- Two glowing strips in a toy quadcopter's nose, one each side, lit by two 3 mm lamps.
- Datum: floor, aircraft's centre line, nose −y.
- Windows in the upper shell: outline (11.4, −59.8), (14.6, −58.8), (16.7, −45), (14.4, −45), enlarged 0.2 all round; the other side is mirrored.
- The outer skin over the nose passes (y, z) −60, 30.5; −54.5, 33.5; −46, 36 on the centre line.
- Lamps: flange at (±15, −39.5, 27.2), pointing forward.
- Screw cups 5.3 across stand at (±6.5, −54). Ribs beside them leave a gap from z 24 to 25.
- Room at z 24: inside a 0.9 wall whose outer face passes (12.3, −62.3), (15.9, −60.4), (18.6, −47.5).
- Hand assembly, 100,000 a year; few loose pieces, please.

Two separate strips would each need placing and fixing, so I join them with a bar and make one moulding. It is opal polystyrene, which spreads the light of a single lamp along its strip.

The bar is 0.9 mm thick and lies in the 1 mm gap between the ribs. Two 5.55 mm holes drop over the screw cups and locate it, so closing the shells holds the lens without glue.

Each strip fills its window with 0.2 to 0.3 mm to spare round the edge, most at the top, as its sides taper by 0.6° for the mould. Its top follows the nose 0.25 mm below the skin, so a scrape meets the shell before the brittle lens. Behind each strip a small saddle carries the lamp in a 3.2 mm seat. The seat is open at the top, so the lamp is laid in from above with its wires on, and the lens draws straight from the mould. Such a seat does not grip, so a drop of glue keeps the lamp in place.

The model, in CadQuery:

```python
"""Headlamp lens. Both strips on one bar, each with a saddle for the lamp that shines into it."""

import math
import cadquery as cq

SEAM = 24  # height at which the shells meet
BELLY = 15.5
DRAFT = 0.7  # degrees, on ribs and bosses
PLAY = 0.25  # between mouldings that only drop into each other
FUSELAGE_PLAN = [(0, -63), (6.5, -62.9), (12.3, -62.3), (15.9, -60.4), (17.7, -56), (18.6, -47.5), (19.7, -36), (20.5, -22), (20.4, -6), (19.5, 9), (18, 22), (16.2, 31),
                 (13.8, 37.5), (10.2, 41.3), (5.4, 43), (0, 43.5)]
FUSELAGE_LEVELS = [(BELLY, -52, 30, 15.8), (16.2, -56.5, 34.5, 17.7), (18, -60.3, 39.3, 19.4), (21, -62.4, 42.5, 20.3), (SEAM, -63, 43.5, 20.5), (27.5, -62.4, 43.3, 20.3),
                   (30.5, -60, 42.9, 20.1), (33.5, -54.5, 42.2, 19.8), (36, -46, 41, 19.2), (38.4, -37, 38.6, 18.4), (40.1, -27, 31, 16.5), (41, -15, 17, 9.5)]
SHOULDER_FLARE = 0.32  # the higher a level, the more it widens toward the nose
HEADLAMP = [(11.4, -59.8), (14.6, -58.8), (16.7, -45), (14.4, -45)]  # the strip on +x, in plan
HEADLAMP_SUNK = 0.25
HEADLAMP_LED = (15, -39.5, 27.2)
LENS_BAR, LENS_BAR_WIDTH = 0.9, 8  # the bar that joins both strips
CUP_D = 5.3
NOSE_SCREWS = [(6.5, -54), (-6.5, -54)]
LED_D = 3
LED_PLAY = 0.2


def running(steps):
    """The running total of the steps, from 0."""
    totals = [0]
    for step in steps:
        totals.append(totals[-1] + step)
    return totals


def evenly(rows, count):
    """Rows at even steps, on curves that pass through the given ones and never overshoot them."""
    steps = [math.hypot(b[0] - a[0], max(abs(v - u) for u, v in zip(a[1:], b[1:])) / 2) for a, b in zip(rows, rows[1:])]
    rates = [[(v - u) / h for u, v in zip(a, b)] for a, b, h in zip(rows, rows[1:], steps)]
    slopes = [rates[0], *([2 * p * q / (p + q) if p * q > 0 else 0 for p, q in zip(a, b)] for a, b in zip(rates, rates[1:])), rates[-1]]
    run, out = running(steps), []
    for i in range(count):
        s = run[-1] * i / (count - 1)
        k = min(sum(r <= s for r in run), len(steps)) - 1
        t, h = (s - run[k]) / steps[k], steps[k]
        out.append([(1 + 2 * t) * (1 - t) ** 2 * a + t * (1 - t) ** 2 * h * p + t * t * (3 - 2 * t) * b + t * t * (t - 1) * h * q
                    for a, b, p, q in zip(rows[k], rows[k + 1], slopes[k], slopes[k + 1])])
    return out


def lofted(rings, along, depth=0):
    """A smooth solid through closed rings of points, sunk by depth under their surface. The rings run anticlockwise about along."""
    def sunk(i, j):
        here, ring = rings[i][j], rings[i]
        around = (ring[(j + 1) % len(ring)] - here).normalized() + (here - ring[j - 1]).normalized()
        onward = rings[min(i + 1, len(rings) - 1)][j] - rings[max(i - 1, 0)][j]
        return here - around.cross(onward).normalized() * depth

    grid = [[sunk(i, j) for j in range(len(ring))] for i, ring in enumerate(rings)]
    for end, inward in ((0, 1), (-1, -1)):  # both ends stay flat
        level = inward * max(inward * p.dot(along) for p in grid[end])
        grid[end] = [p + along * (level - p.dot(along)) for p in grid[end]]
    middle = rings[len(rings) // 2]
    knots = running((b - a).Length ** 0.75 for a, b in zip(middle, middle[1:] + middle[:1]))
    return cq.Solid.makeLoft([cq.Wire.assembleEdges([cq.Edge.makeSpline(ring, periodic=True, parameters=knots)]) for ring in grid])


def both_sides(plan):
    return plan + [(-x, y) for x, y in plan[-2:0:-1]]


def stacked(plan, levels, depth, count, flare=0):
    """A body of level outlines, each the plan scaled to its nose, tail and width."""
    nose, tail, half = plan[0][1], plan[-1][1], max(x for x, _ in plan)
    unit = [(x / half, (y - nose) / (tail - nose)) for x, y in both_sides(plan)]
    wider = lambda z, aft: 1 + flare * (max(z - SEAM, 0) / (levels[-1][0] - SEAM)) ** 3 * (1 - aft) ** 2
    rings = [[cq.Vector(x * w * wider(z, aft), y0 + aft * (y1 - y0), z) for x, aft in unit] for z, y0, y1, w in evenly(levels, count)]
    return lofted(rings, cq.Vector(0, 0, 1), depth)


def fuselage(depth):
    return stacked(FUSELAGE_PLAN, FUSELAGE_LEVELS, depth, 24, SHOULDER_FLARE)


def rib(length, width, z0, z1, at=(0, 0), draft=DRAFT):
    """A block, length by width at z0, that widens by the draft toward z1."""
    more = 2 * abs(z1 - z0) * math.tan(math.radians(draft))
    return (
        cq.Workplane(origin=(*at, z0))
        .rect(length, width)
        .workplane(offset=z1 - z0)
        .rect(length + more, width + more)
        .loft(ruled=True)
    )


def headlamp_strip(side, z0, z1, draft=0):
    outline = cq.Sketch().polygon([*HEADLAMP, HEADLAMP[0]]).vertices().fillet(0.6)
    strip = cq.Workplane(origin=(0, 0, z0)).placeSketch(outline).extrude(z1 - z0, taper=draft)
    return strip if side > 0 else strip.mirror("YZ")


led_x, led_y, led_z = HEADLAMP_LED
bar_y, top, bore = NOSE_SCREWS[0][1], SEAM + LENS_BAR, LED_D + LED_PLAY
half = [(8, bar_y - LENS_BAR_WIDTH / 2), (10.6, -60.2), (15, -59.4), (16.6, -52.5), (17.9, led_y), (12.1, led_y), (11, bar_y + LENS_BAR_WIDTH / 2)]
lens = (
    cq.Workplane(origin=(0, 0, SEAM))
    .polyline(half + [(-x, y) for x, y in half[::-1]])
    .close()
    .pushPoints(NOSE_SCREWS)
    .circle((CUP_D + PLAY) / 2)
    .extrude(LENS_BAR)
)
skin = fuselage(HEADLAMP_SUNK)
for side in (1, -1):
    lens = (
        lens.union(headlamp_strip(side, top, 40, draft=0.6).intersect(cq.Workplane(obj=skin)))
        .union(rib(LED_D + 2, 1.5, led_z + 1, top, (side * led_x, led_y - 1.8)))
        .cut(cq.Workplane("XZ", origin=(side * led_x, led_y, led_z)).circle(bore / 2).extrude(4))
        .cut(cq.Workplane(origin=(side * led_x, led_y - 2, led_z)).box(bore, 4, 2, centered=(True, True, False)))
    )

result = lens
```
